In a small satellite, a radio receiver stands on a shelf that also ties two equipment trays together across an 80 mm bay. Taking the centre of the shelf's top as datum, with x along the bay and z up, the trays' faces lie at y ±40 and bring M3 screws at x 0 and ±60 and have 3.03 mm holes for 3 mm dowels at x ±30, all at z -17; the receiver's case, 142 x 76 mm, is screwed from below with M2.5 at (±67, ±31), and along the trays' faces there is room down to z -25. The bay is rated for 2 kg at 10 g, or 196 N in any direction, and two shelves are needed a year.

The shelf sets the spacing of the trays, so it is milled from one block of 6061-T6 as a channel, with both outer faces cut parallel at 80 mm.

The top is 4 mm thick. Two windows of 54 x 44 mm lighten it and leave 36 mm of width at mid-span. As a simple beam, 196 x 80 / 4 = 3,920 N mm over 96 mm³ gives 41 MPa, far under yield.

The flanges are 6 mm thick, two diameters of M3 thread. They reach 22 mm down, which leaves 5 mm below the screws' centres. The dowel holes are 2.98 mm, so the dowels press in and stay with the shelf.

The flanges' inner faces stand at y ±34. A 4.5 mm screw head under the receiver's feet clears them by 0.75 mm.

The part in build123d (millimetres):

```python
"""Payload support."""

from functools import cache
from build123d import *

CLEARANCE = {2: 2.4, 2.5: 2.9, 3: 3.4}
LEAD_IN = 0.3
BAY = 80
TRAY_RADIUS = 6.5
TIE_SCREWS, TIE_DOWELS, TIE_Y, DOWEL = (-60, 0, 60), (-30, 30), -82, (3, 10)
SHELF_Z, SHELF, SHELF_FLANGE, SHELF_WINDOW = -65, (144, BAY, 4), (6, 22), (54, 44)
AIS_FEET = (134, 62)
DOWN = (Align.CENTER, Align.CENTER, Align.MAX)


def frame(origin, z_dir, x_dir=None):
    return Plane(origin=origin, x_dir=x_dir, z_dir=z_dir).location


def corners(width, length):
    return [(x * width / 2, y * length / 2) for x in (-1, 1) for y in (-1, 1)]


def pair(distance):
    return [(-distance / 2, 0), (distance / 2, 0)]


def at(points, z=0):
    """Places that look up, on the level z."""
    return [Pos(x, y, z) for x, y in points]


def drilled(places, d, depth):
    with Locations(*places):
        Cylinder(d / 2, depth, align=DOWN, mode=Mode.SUBTRACT)


def seated(places, d, depth):
    """A bore for a fit, with a lead-in at its mouth."""
    drilled(places, d, depth)
    with Locations(*places):
        Cone(d / 2 - LEAD_IN, d / 2 + LEAD_IN, 2 * LEAD_IN, align=DOWN, mode=Mode.SUBTRACT)


def pocket(places, size, radius, depth):
    with BuildSketch(*places) as outline:
        RectangleRounded(*size[:2], radius)
    extrude(outline.sketch, -depth, mode=Mode.SUBTRACT)


@cache
def make_payload_support():
    with BuildPart() as part:
        Box(*SHELF, align=DOWN)
        with GridLocations(0, BAY - SHELF_FLANGE[0], 1, 2):
            Box(SHELF[0], *SHELF_FLANGE, align=DOWN)
        pocket(at(pair(SHELF_WINDOW[0] + 8)), SHELF_WINDOW, TRAY_RADIUS, SHELF[2])
        drilled(at(corners(*AIS_FEET)), CLEARANCE[2.5], SHELF[2])
        for side in (-1, 1):
            across = lambda xs: [frame((x, side * BAY / 2, TIE_Y - SHELF_Z), (0, side, 0)) for x in xs]
            drilled(across(TIE_SCREWS), 3, SHELF_FLANGE[0])
            seated(across(TIE_DOWELS), DOWEL[0] - 0.02, SHELF_FLANGE[0])
    return part.part


result = make_payload_support()
```
